A drag chain brings cables to a carriage that slides under a deck. Its moving end has to hang from the carriage's foot, and this is the piece between them. There is one each side, 400 a year.

Datum: x from the vehicle's middle, z from the floor, y rearward from the foot's front face.
- Foot: steel, ends at x = 59 in a face 12 mm wide (y = 0 to 12), z = 127 to 143.
- Chain's end link: 27 mm wide, 30 mm long, centred on x = 45, top at z = 138. The chain leaves it forward at y = -10. It takes two countersunk M3 × 6 screws from below, on its centre line, 12 and 23 mm from that end. Their heads leave 3.5 mm of screw above the link.
- Deck: underside at z = 145.
- A fixed flange reaches out to x = 25.
- Drive chain's anchor: a steel block, screwed to the foot's front face after welding, x = 59 to 81, y = -10 to 0, z = 113 to 143.

The chain pulls with less than 50 N, back and forth at 0.3 m/s.

There are 7 mm between link and deck, so the bracket is a flat plate of 4 mm, which passes 3 mm under the deck. It is laser-cut from S355 and welded by its edge to the end of the foot. With less than 50 N on it, strength decides nothing. The weld runs along the top, no higher than the foot, and down the rear corner. Below, a bead would hold off the link, which comes within 0.5 mm of the foot; in the front corner, it would hold off the anchor.

It measures 28 × 30 mm: as long as the link, and wide enough to reach from the foot at x = 59 to x = 31. The link's centre line is then also the plate's, so the same plate serves left and right. The fixed flange is 6 mm away.

The plate stands 10 mm in front of the foot, where a straight edge would touch the side of the anchor, with no gap for tolerance or paint. So both front corners are cut back by 1 mm, over 11 mm: the last one keeps the shoulder off the anchor if the plate is welded a little too far forward. With both corners cut, the plate still serves left and right.

Both holes are tapped M3 right through, 12 and 23 mm from the front edge. The screws find 3.5 mm of thread, seven turns, and don't come out at the top, where the deck is close. The threads are cut after welding, so heat can't distort them.

The model, in CadQuery:

```python
"""Chain bracket."""

import cadquery as cq

CHAIN_X = 70
ANCHOR_W = 22
FOOT_X = CHAIN_X - ANCHOR_W / 2
TRAIL_X = 45
LINK_L = 30
LINK_HOLES = [(0, 12), (0, 23)]
BRACKET_T = 4
NOTCH_W, NOTCH_L = 1, 11  # the front corners are cut back beside the drive chain's anchor, to 1 mm behind the foot's front face


def make_chain_bracket():
    """Welded to the end of the carriage's foot; a drag chain's moving end hangs under it.

    The origin is the middle of the front edge, on the underside: 45 to either side of the vehicle's middle, y = -10 and z = 138 from the brief's datum.
    """
    side = FOOT_X - TRAIL_X
    return (
        cq.Workplane("XY")
        .polyline([
            (-side + NOTCH_W, 0),
            (side - NOTCH_W, 0),
            (side - NOTCH_W, NOTCH_L),
            (side, NOTCH_L),
            (side, LINK_L),
            (-side, LINK_L),
            (-side, NOTCH_L),
            (-side + NOTCH_W, NOTCH_L),
        ])
        .close()
        .pushPoints(LINK_HOLES)
        .circle(3 / 2)
        .extrude(BRACKET_T)
    )


result = make_chain_bracket()
```
